Three capacitors stand side by side, and an insulating strap across their fronts keeps them from rocking when a short circuit pushes their leads apart. The two outer capacitors are each joined to the strap by a pair of links: 160 links a year. Each link lies flat on two level surfaces and takes an M8 bolt in each, the strap's at the datum and the capacitor bracket's 44 mm behind it. The next link's bolts are 48 mm to one side; on the other side the bracket's wall rises 25.5 mm from the bolt line, with a 3 mm inside radius at its foot. The capacitor's face is 27 mm behind the rear bolt. Worst load is 1 kN sideways at one bolt. The capacitors jump to different voltages in a surge, so the link may not conduct.

A flat plate will do, because both seats are level. Glass-epoxy laminate, G10, insulates and is strong enough to be bolted directly. It is routed from 6 mm sheet, which needs no tool beyond a cutter.

One plate, 92 mm wide, takes the place of each pair of links, which makes 80 plates a year. At 22 mm from the bolt lines its edges stay just clear of the radius at the bracket's walls, which starts at 22.5 mm. The plate runs 16 mm past each hole, so it is 76 mm long and stops 11 mm short of the capacitor.

The four holes are 9 mm, 48 mm apart across and 44 mm from front to back. Sideways load, 1 kN at each side, bends the plate in its own plane: 2 kN × 44 mm = 88 N m. Across two holes the section modulus is 7100 mm³, so the stress is 12 MPa, a small part of what the laminate bears. Corners are rounded by 3 mm.

Two separate links would not hold this load. With one bolt at each end a link can turn, and only friction stops it. At 10 kN of bolt pull, a friction of 0.15 and a mean radius of 6 mm, the two faces at a bolt hold 18 N m. Both bolts together hold 36 N m of a link's 1 kN × 44 mm = 44 N m, and less as the laminate creeps. The single plate has two bolts at each end, which take the twist of 1 kN at each side as a couple: 88 N m / 48 mm = 1.8 kN a bolt. With the 1 kN sideways, at right angles to it, a bolt bears 2.1 kN at most. Over 8 mm × 6 mm that is 44 MPa, which the laminate stands easily.

The part in FreeCAD (millimetres):

```python
"""Short tie plate."""

import FreeCAD as App
import Part
from FreeCAD import Vector

UP = Vector(0, 0, 1)
CLEAR = {6: 6.6, 8: 9, 10: 11, 12: 13.5, 16: 17.5}
FRONT_POST_Y = 300
TIE_T = 6
TIE_W = 92
TIE_PITCH = 48  # between the two bolts at each end, which keep the plate from turning
TIE_END = 16
CROSS_STRAP_Y = 256


def holes(shape, d, spots, way=UP, reach=8):
    """Holes along way, reaching to both sides of each spot."""
    for spot in spots:
        shape = shape.cut(Part.makeCylinder(d / 2, 2 * reach, spot - way * reach, way))
    return shape


span = FRONT_POST_Y - CROSS_STRAP_Y

part = Part.makeBox(TIE_W, span + 2 * TIE_END, TIE_T, Vector((TIE_PITCH - TIE_W) / 2, -TIE_END, 0))
corners = [e for e in part.Edges if e.BoundBox.ZLength > TIE_T / 2]
part = part.makeFillet(3, corners)
part = holes(part, CLEAR[8], [Vector(x, y, 0) for x in (0, TIE_PITCH) for y in (0, span)])

result = part
Part.show(result)
```
